In a servomotor's stator, two coils of different phases share each slot, with up to 600 V between them. They leave a lane 3 mm wide, from a wedge 30.3 mm off the motor's axis to the slot's lined floor at 49.5 mm. The core is 60 mm long, and the coils curve away over the teeth beyond its ends. An insulating part must fill this lane after winding, stay put until resin sets it, and leave room for a small temperature sensor in one slot, 12 mm long, 4 mm wide and 2.4 mm thick. The winding reaches about 130 °C. At nine to a motor, 108,000 are used each year.

A solid strip would have to match the lane exactly, while wound coils vary. A folded film does not: its two legs spring open against both coils and hold it until the resin sets. The space between the legs also takes the sensor.

The film is 0.25 mm PET, cut on a steel-rule die and folded hot over a form so that the bend stays. The fold lies at the slot's floor, 49.4 mm from the axis, and the legs end at the wedge, so no straight way is left between the coils. The fold is 2.94 mm wide. With parallel legs the film would be 0.06 mm narrower than the lane and could slip out before the resin sets. So the form sets each leg open by 5°, which makes them 6 mm apart over their free ends. In the slot each end is bent in by 1.5 mm and presses on its coil with about 0.2 N, while the whole film weighs 0.01 N.

It is 76 mm long and stands out 8 mm at either end. There the coils have already begun to turn away from each other. At 130 °C PET is at its limit, so its life in the hot winding has to be tested.

The part in CadQuery (millimetres):

```python
"""Phase separator. A folded film that springs open against both coils of a slot, from its floor to the wedge, and stands out at both ends. Drawn free, as it is folded; in the slot the coils press its legs parallel."""

import math

import cadquery as cq

STACK_L = 64
SHEET = 0.5
END_SHEETS = 4
CORE_L = STACK_L - 2 * END_SHEETS * SHEET
SLOT_MOUTH = 3
SLOT_FROM = 29
FILM = 0.25
RESIN = 0.03
WEDGE_T = 1
LINED = FILM + 2 * RESIN
NEEDLE_LANE = SLOT_MOUTH
SEPARATOR_FROM, SEPARATOR_TO, SEPARATOR_OUT = SLOT_FROM + LINED + WEDGE_T + RESIN, 49.4, 8

FOLD_R = NEEDLE_LANE / 2 - RESIN
LEG_ANGLE = 5  # opens each leg, to 6 over the free ends

fold = SEPARATOR_TO - FOLD_R
sin, cos = math.sin(math.radians(LEG_ANGLE)), math.cos(math.radians(LEG_ANGLE))
leg = fold + FOLD_R * sin - SEPARATOR_FROM  # reaches the wedge once it is pressed parallel


def leg_point(radius, along, side):
    """A point on a leg, so far along it from the fold; side is 1 or -1."""
    return fold + radius * sin - along * cos, side * (radius * cos + along * sin)


inner_r = FOLD_R - FILM

result = (
    cq.Workplane("XY")
    .moveTo(*leg_point(FOLD_R, leg, -1))
    .lineTo(*leg_point(FOLD_R, 0, -1))
    .threePointArc((fold + FOLD_R, 0), leg_point(FOLD_R, 0, 1))
    .lineTo(*leg_point(FOLD_R, leg, 1))
    .lineTo(*leg_point(inner_r, leg, 1))
    .lineTo(*leg_point(inner_r, 0, 1))
    .threePointArc((fold + inner_r, 0), leg_point(inner_r, 0, -1))
    .lineTo(*leg_point(inner_r, leg, -1))
    .close()
    .extrude(CORE_L + 2 * SEPARATOR_OUT)
)
```
